- Takes charging current from a dock into a robot that backs up to it.
- Dock pin: sprung, 6 mm across, 8 A. It meets the part's middle within 15 mm sideways and 3 mm up or down.
- Mounting face: the robot's flat plastic rear bumper. Two brass sleeves, 7 mm outside and 4.2 mm bore, end flush with that face, 20 mm to each side of the middle. M4 screws come through them from inside and end 3.9 mm outside the face.
- Room: a band 20 mm high, from 11 mm below the middle to 9 mm above. A second contact of opposite polarity has its middle 100 mm to the side.
- Wiped with disinfectant, rubbed at every docking.
- 400 a year.

The pin's scatter sets the outline. With its own radius of 3 mm it needs 18 mm to each side and 6 mm up and down. A plate 60 × 14 mm covers that, and its two screw holes, 20 mm from the middle, begin just where the pin's reach ends. The neighbouring plate is still 40 mm away, edge to edge.

I cut it from 4 mm brass C260, which conducts well and takes a thread. Nickel plating keeps the face clean under disinfectant and rubbing.

The holes are tapped M4 right through. The screws come from inside, so no head stands in the pin's way, and their tips end just under the face. The plate bears on the brass sleeves, so the joint clamps metal only and does not loosen as the plastic creeps. The same sleeves and screws lead the current inward. The corners are rounded to 4 mm.

The part in build123d (millimetres):

```python
"""Charging contact, lying on its back: z = 0 is the bumper's face, x runs sideways, y up the bumper and z out of it."""

from build123d import *

UP = (0, 0, 1)
CONTACT = (60, 14, 4)
CONTACT_STUDS = (-20, 20)


def oblong(on, at, width, height, radius):
    with BuildSketch(on) as outline:
        with Locations(*at):
            RectangleRounded(width, height, radius) if radius else Rectangle(width, height)
    return outline.sketch


def rounds(d, at, on):
    with BuildSketch(on) as circles:
        with Locations(*at):
            Circle(d / 2)
    return circles.sketch


def cut(sketch, reach=12):
    extrude(sketch, amount=reach, both=True, mode=Mode.SUBTRACT)


def holes(d, at, on=Plane.XY, reach=12):
    cut(rounds(d, at, on), reach)


def pad(sketch, way, amount):
    extrude(sketch, amount=amount, dir=way)


with BuildPart() as contact:
    pad(oblong(Plane.XY, [(0, 0)], *CONTACT[:2], 4), UP, CONTACT[2])
    holes(4, [(y, 0) for y in CONTACT_STUDS])

result = contact.part
```
